This part screws into the foot of a lift cylinder's plunger, guides it in the tube and ends its stroke. Two per truck, 240 a year. Datum is the plunger's lower end face.

- Plunger: Ø40, with an M20 thread 33 mm deep in its end.
- Tube: 45 mm bore, honed steel.
- At full stroke, your part meets a steel ring of 40.4 mm bore that lies at the datum. The plunger's guide bush begins 5 mm above it.
- With the plunger down, the cylinder's base is 193 mm below the datum.
- A piston seal for a 37 mm groove root, 6.3 mm wide, sits near the lower end.
- Oil enters from below. It must also reach the space round the plunger, and leave it again, at 70 mm/s of travel.
- Pressure: 180 bar at worst.

I want the guide as far from the bush as the tube allows, since that keeps the extended plunger straight. The body is therefore 186 mm long, which leaves 7 mm over the base. Only its lowest 30 mm, at Ø44.5, guide. The rest is Ø44 and stays off the bore.

Ductile iron runs well on honed steel, and continuously cast bar is sound enough to turn directly. The seal's groove is 7 mm wide, 8 mm from the lower end.

The upper face meets the stop ring between Ø40.4 and Ø44, 239 mm². At 180 bar the plunger's area gives 22.6 kN, or 95 MPa there. If oil creeps between piston and plunger, the same force pulls on the stud's Ø16 neck with 112 MPa. Both are fine.

A Ø8 hole from below meets a Ø5 cross hole above the seal. The plunger's surroundings exchange 23 cm³/s, under 0.5 m/s in the Ø8 hole.

The model, in CadQuery:

```python
"""Piston. Guides the plunger's foot and ends its stroke on the stop ring, which the controller nears at creep speed; the oil round the plunger passes through its holes."""

import cadquery as cq

BORE = 45
PISTON_H = 186
PISTON_STUD = (20, 28)
PISTON_SEAL = (37, 8, 7)


def turned(*profile):
    """Revolves corners (diameter, z) about Z."""
    return cq.Workplane("XZ").polyline([(d / 2, z) for d, z in profile]).close().revolve(360, (0, 0, 0), (0, 1, 0))


(stud, stud_l), band, (root, land, groove) = PISTON_STUD, BORE - 0.5, PISTON_SEAL
low, high = land - PISTON_H, land + groove - PISTON_H

part = turned(
    (0, -PISTON_H), (band - 2, -PISTON_H), (band, 1 - PISTON_H), (band, low), (root, low), (root, high), (band, high), (band, 30 - PISTON_H), (BORE - 1, 31 - PISTON_H), (BORE - 1, 0),
    (stud - 4, 0), (stud - 4, 5), (stud, 5), (stud, stud_l - 1.5), (stud - 3, stud_l), (0, stud_l),
)
part = part.cut(cq.Workplane("XY", origin=(0, 0, -PISTON_H)).circle(8 / 2).extrude(45))
part = part.cut(cq.Workplane("YZ", origin=(-BORE / 2, 0, 38 - PISTON_H)).circle(5 / 2).extrude(BORE))

result = part
```
